This is a floor inside a round robot tower. It carries the computer, a board carrier, a depth camera and two plastic shells, about 60 N in all.

Datum: tower axis, y to the rear, in mm.

1. Four 20 mm square posts pass through at (±112, −112) and (±151, 62). Their brackets take M5 screws at (±112, −86) and (±125, 62).
2. M4 fixing points, all screwed from above: (±144.2, −90.1), (±85, 147.2), (±97, −16), (±97, 56), (±20, −116), (±95, −53) and (0, −53).
3. A shell's flange, open inside 160 mm radius, rests on the top face. Its opening has bays round the posts (17.5 mm radius) and round the cable holes (18 mm radius). The shell's wall starts at 189 mm.
4. Cables rise through slit 30 mm grommets, for a panel about 3 mm thick, at (±161, 22). They already have their plugs on.
5. Warm air from the electronics below must get past.

Everything here happens in one plane, so the deck is a flat laser-cut disc with no bends. Aluminium sheet of 3.04 mm suits the grommets and is stiff enough for 60 N spread over four brackets.

A radius of 180 mm gives the shell's flange a 20 mm ledge between its bays and stays 9 mm inside its wall. The post openings are 20.6 mm square, 0.3 mm clear on each side.

The sheet is too thin for a good M4 thread. The thirteen fixing points are therefore 5.4 mm holes for self-clinching nuts, which also spare the fitter from reaching underneath.

Leads with plugs can't be threaded through a 30 mm hole once it has its grommet. Each cable hole is therefore slotted 12 mm wide out to the rim: the lead is laid in from the side, and the slit grommet follows. Three 44 mm vents toward the rear, inside the flange's opening, let warm air rise.

The model, in CadQuery:

```python
"""Lower deck."""

import math
import cadquery as cq

SIDES = (1, -1)  # the robot faces -y, so its left side is +x
CLEAR = {2: 2.4, 3: 3.4, 4: 4.5, 5: 5.5, 6: 6.6}  # clearance holes for screws
CLINCH_HOLE = {4: 5.4, 5: 6.4}  # for self-clinching nuts
STAY_R, STAY_ANGLES = 170, (58, 150, -150, -58)
POST = 20
POSTS = [(112, -112, 90), (-112, -112, 90), (151, 62, 180), (-151, 62, 0)]  # x, y, the way that its brackets point
ANGLE_HOLE = 16
DECK_T, DECK_R = 3.04, 180
GROMMET_D = 30
RISERS, RISER_SLOT = [(side * 161, 22) for side in SIDES], 12  # signals run up beside the left rear post, power beside the right
DECK_VENTS = [(x, 120) for x in (-55, 0, 55)]
FOOT_HOLES = [(x, 17) for x in (-20, 20)]
DEPTH_Y = -133
CARRIER_Y = -70
CARRIER_HOLES = [(x, 17) for x in (-95, 0, 95)]
PC_Y = 20
PC_HOLES = [(x, y) for x in (-97, 97) for y in (-36, 36)]


def polar(radius, angle):
    return radius * math.sin(math.radians(angle)), -radius * math.cos(math.radians(angle))


STAYS = [polar(STAY_R, angle) for angle in STAY_ANGLES]


def post_hole(x, y, way):
    reach = POST / 2 + ANGLE_HOLE
    return x + reach * math.cos(math.radians(way)), y + reach * math.sin(math.radians(way))


nuts = STAYS + [
    (x, stand_y + y)
    for stand_y, places in ((PC_Y, PC_HOLES), (DEPTH_Y, FOOT_HOLES), (CARRIER_Y, CARRIER_HOLES))
    for x, y in places
]

holes = {GROMMET_D: RISERS, CLINCH_HOLE[4]: nuts, CLEAR[5]: [post_hole(*post) for post in POSTS], 44: DECK_VENTS}
plate = (
    cq.Workplane("XY")
    .circle(DECK_R)
    .extrude(DECK_T)
    .pushPoints([post[:2] for post in POSTS])
    .rect(POST + 0.6, POST + 0.6)
    .cutThruAll()
    .pushPoints([(x + math.copysign(GROMMET_D / 2, x), y) for x, y in RISERS])
    .rect(GROMMET_D, RISER_SLOT)
    .cutThruAll()
)
for diameter, places in holes.items():
    plate = plate.pushPoints(places).circle(diameter / 2).cutThruAll()

result = plate
```
